- Cross plate low in the waist of a reception robot: it ties the frame together, holds the bottom of the plastic shells and carries two small electronic units.
- Datum: robot axis and floor, y to the back. Underside at z = 400.
- Four steel tubes, 25 x 25, pass through at x = ±90, y = 10 and 100, and are welded to it.
- Shells 3 thick are screwed on with M4 at z = 380. Points on their outer skin: x = ±40, y about -250, leaning 2°; x = ±112, y about 219, leaning about 17°.
- A back cover, 3 thick, is screwed on at x = ±45, outer face at y about 244.
- On top: a player with M3 holes 46 x 100 apart round (-30, 158), and an amplifier with 46 x 80 round (30, 148); 250 g together.
- The harness passes within x ±62, y 33 to 99, and needs tying there. Two display leads pass at (40, -90) and (-17, -90).
- 200 a year.

One steel sheet, 2 mm thick, does all three jobs if it is laser cut and its edge is bent where the shells need a seat. Steel lets it be welded to the tubes.

Six tabs, 14 wide, are bent down to the screws 20 mm below. Each leans with the skin at its place and stands 0.15 clear of the plastic, so a screw draws the shell onto a flat and doesn't twist it. Two millimetres hold fewer than three turns of M4, so tabs and unit holes are sized for clinch nuts: 5.4 for M4, 4.2 for M3.

The tube openings are 25.4 square, 0.2 clear all round, so the plate slides down the tubes before welding.

A bar 6 wide crosses the harness opening at y = 74, and the cables are tied to it. A second opening, 100 wide in front, passes the display leads.

CAD program (CadQuery, mm):

```python
"""Lower bulkhead. Its underside is z = 0 here, which is 400 above the floor; x and y are the robot's."""

import math
import cadquery as cq

SHELL = 3
FORM_DRAFT = 3  # the shells lean by this at their seams, to come off the plugs
COVER_GAP = 0.3
BODY = [
    (290, 267, -258, 4, 271, 2, 2),
    (350, 255, -255, 0, 255, 2, 2),
    (410, 240, -253, -8, 236, 2.05, 2.05),
    (470, 225, -251, -20, 216, 2.15, 2.15),
    (530, 214, -250, -33, 200, 2.25, 2.25),
    (590, 206, -247, -45, 189, 2.35, 2.3),
    (650, 201, -241, -54, 182, 2.45, 2.35),
    (710, 198, -232, -60, 178, 2.55, 2.4),
    (770, 195, -222, -63, 175, 2.7, 2.45),
    (830, 192, -211, -64, 173, 2.8, 2.45),
    (890, 189, -200, -63, 171, 2.9, 2.45),
    (950, 186, -188, -59, 169, 2.9, 2.45),
    (1010, 184, -167, -51, 167, 2.9, 2.45),
    (1070, 183, -138, -40, 164, 2.8, 2.45),
    (1130, 182, -105, -26, 160, 2.7, 2.45),
    (1190, 181, -72, -10, 155, 2.6, 2.45),
]
THIN = 2
NUT_HOLE = {3: 4.2, 4: 5.4, 5: 6.4}  # for self-clinching nuts
TUBE = 25
UPRIGHT_X = 90
UPRIGHT_YS = (10, 100)
LOWER_Z = 400
BULKHEAD_W = 230
DUCT = (124, 66)
DUCT_Y = 66
TIE_BAR = (6, 8)
TAB_W = 14
TAB_DROP = 20
TAB_PLAY = 0.15
FRONT_TAB_X = 40
SIDE_TAB_X = 112
BACK_TAB_X = 45
PLAYER, AMPLIFIER = ((110, 56, 24), (-30, 158)), ((90, 56, 20), (30, 148))  # on the lower bulkhead: size, middle
SIDES = (-1, 1)


def sin(angle):
    return math.sin(math.radians(angle))


def cos(angle):
    return math.cos(math.radians(angle))


def tan(angle):
    return math.tan(math.radians(angle))


def pair(x, *rest):
    return [(side * x, *rest) for side in SIDES]


def four(width, length, x=0, y=0):
    return [(x + a * width / 2, y + b * length / 2) for a in SIDES for b in SIDES]


UPRIGHTS = [p for y in UPRIGHT_YS for p in pair(UPRIGHT_X, y)]


def strip(corners, t, plane, width):
    """Sheet of thickness t, bent down at a radius of t along a middle line with these three corners."""
    start, corner, end = corners
    a, b = (corner - start).normalized(), (end - corner).normalized()
    mitres = [cq.Vector(-(u + v).y, (u + v).x) * (t / 2 / (1 + u.dot(v))) for u, v in ((a, a), (a, b), (b, b))]
    below = [p - m for p, m in zip(corners, mitres)]
    above = [p + m for p, m in zip(corners, mitres)]
    inner, outer = (plane.toWorldCoords(side[1]).toTuple() for side in (below, above))
    return (
        cq.Workplane(plane)
        .workplane(offset=-width / 2)
        .polyline([p.toTuple()[:2] for p in below + above[::-1]])
        .close()
        .extrude(width)
        .edges(cq.selectors.NearestToPointSelector(inner))
        .fillet(t)
        .edges(cq.selectors.NearestToPointSelector(outer))
        .fillet(2 * t)
    )


def meet(solid, start, way):
    """Where a ray from inside a body leaves it, and the outward normal there."""
    start, way = cq.Vector(*start), cq.Vector(*way)
    inside = cq.Edge.makeLine(start, start + way * 500).intersect(solid)
    point = max((v.Center() for v in inside.Vertices()), key=lambda p: p.dot(way))
    spot = cq.Vertex.makeVertex(*point.toTuple())
    face = min(solid.Faces(), key=lambda f: f.distance(spot))
    return point, face.normalAt(point).normalized()


def arch(height, start, widest, end, full_start, full_end, draft=0, fade=3, count=20):
    """Points of half a section that stands on the x axis. Fullness 2 is an ellipse, 7 nearly square."""
    points = []
    for k in range(count + 1):
        c, s = cos(180 * k / count), round(sin(180 * k / count), 9)
        full, side = (full_start, start) if c > 0 else (full_end, end)
        r = (abs(c) ** full + s**full) ** (-1 / full)
        lean = tan(draft) * height * r * s * (1 - r * s) ** fade * r * c
        points.append((widest + (side - widest) * r * abs(c) + lean, height * r * s))
    return points


def sculpt(sections):
    """A smooth solid through half sections (height, points) and their mirror images."""
    wires = []
    for z, points in sections:
        halves = [
            cq.Edge.makeSpline(
                [cq.Vector(-side * y, x, z) for x, y in points],
                parameters=list(range(len(points))),
            )
            for side in SIDES
        ]
        wires.append(cq.Wire.assembleEdges(halves))
    return cq.Solid.makeLoft(wires)


body_solid = sculpt([(z, arch(*row, FORM_DRAFT)) for z, *row in BODY])


def shell_seat(x, z, way, wall=0):
    """A point on the front (-1) or back (1) of the body, and the normal there."""
    point, normal = meet(body_solid, (x, -50, z), (0, way, 0))
    return point - normal * wall, normal


def tab_seats(z, *tabs):
    """Seats of the screws that go through the shells into the tabs of the bulkhead at z."""
    return [shell_seat(side * x, z - TAB_DROP, way, wall) for x, way, wall in tabs for side in SIDES]


FRONT_TAB = (FRONT_TAB_X, -1, 0)
SIDE_TAB = (SIDE_TAB_X, 1, 0)
COVER_TAB = (BACK_TAB_X, 1, -SHELL - COVER_GAP)


def tab_frame(seat, z, t):
    """The upright plane of a tab, and the corners of its middle line."""
    point, normal = seat
    out = cq.Vector(normal.x, normal.y, 0).normalized()
    middle = point - normal * (SHELL + TAB_PLAY + t / 2) - cq.Vector(0, 0, z)
    down = cq.Vector(normal.z, -normal.dot(out), 0)
    corner = down * ((t / 2 - middle.z) / down.y)
    plane = cq.Plane(origin=middle, xDir=out, normal=out.cross(cq.Vector(0, 0, 1)))
    return plane, [corner - cq.Vector(30, 0, 0), corner, down * 8]


def bulkhead(z, t, seats, corners, openings):
    """The plate for height z in the robot, drawn with its underside on z = 0. Its tabs are bent down to lie against the shells."""
    tabs = [tab_frame(seat, z, t) for seat in seats]
    roots = [
        plane.toWorldCoords((line[1].x - 6 * t, 0, side * (TAB_W / 2 + 5))) for plane, line in tabs for side in SIDES
    ]
    outline = sorted(corners + [(p.x, p.y) for p in roots], key=lambda p: math.atan2(p[1] - 30, p[0]))
    plate = cq.Workplane("XY").polyline(outline).close().extrude(t)
    for (plane, line), (point, normal) in zip(tabs, seats):
        nut_hole = cq.Solid.makeCylinder(NUT_HOLE[4] / 2, 2 * t, plane.origin - normal * t, normal)
        plate = plate.union(strip(line, t, plane, TAB_W)).cut(cq.Workplane(obj=nut_hole))
    for opening in openings:
        plate = plate.cut(opening)
    return plate


def rounded(points, width, length, radius):
    """Blocks with rounded corners, as thick as the plate, to cut from it."""
    return cq.Workplane("XY").pushPoints(points).rect(width, length).extrude(THIN).edges("|Z").fillet(radius)


def bulkhead_openings(reach, *drilled):
    """For the uprights and the harness, which is tied to the bar across the duct; and holes (points, diameter)."""
    front, bar, back = DUCT_Y - DUCT[1] / 2, DUCT_Y + TIE_BAR[1], DUCT_Y + DUCT[1] / 2
    openings = [rounded([p], TUBE + 0.4, TUBE + 0.4, 2) for p in UPRIGHTS]
    for y0, y1 in ((front, bar - TIE_BAR[0] / 2), (bar + TIE_BAR[0] / 2, back)):
        openings.append(rounded([(0, (y0 + y1) / 2)], DUCT[0], y1 - y0, 8))
    openings.append(rounded([(0, -30 - reach / 2)], 2 * FRONT_TAB_X + 20, reach, 20))
    for points, d in drilled:
        openings.append(cq.Workplane("XY").pushPoints(points).circle(d / 2).extrude(THIN))
    return openings


def unit_holes(size):
    return four(size[0] - 10, size[1] - 10)


BULKHEAD_CORNERS = pair(BULKHEAD_W / 2, UPRIGHT_YS[0] - 30)
APRON_HOLES = [(x + v, y + u) for size, (x, y) in (PLAYER, AMPLIFIER) for u, v in unit_holes(size)]

seats = tab_seats(LOWER_Z, FRONT_TAB, SIDE_TAB, COVER_TAB)

result = bulkhead(LOWER_Z, THIN, seats, BULKHEAD_CORNERS, bulkhead_openings(170, (APRON_HOLES, NUT_HOLE[3])))
```
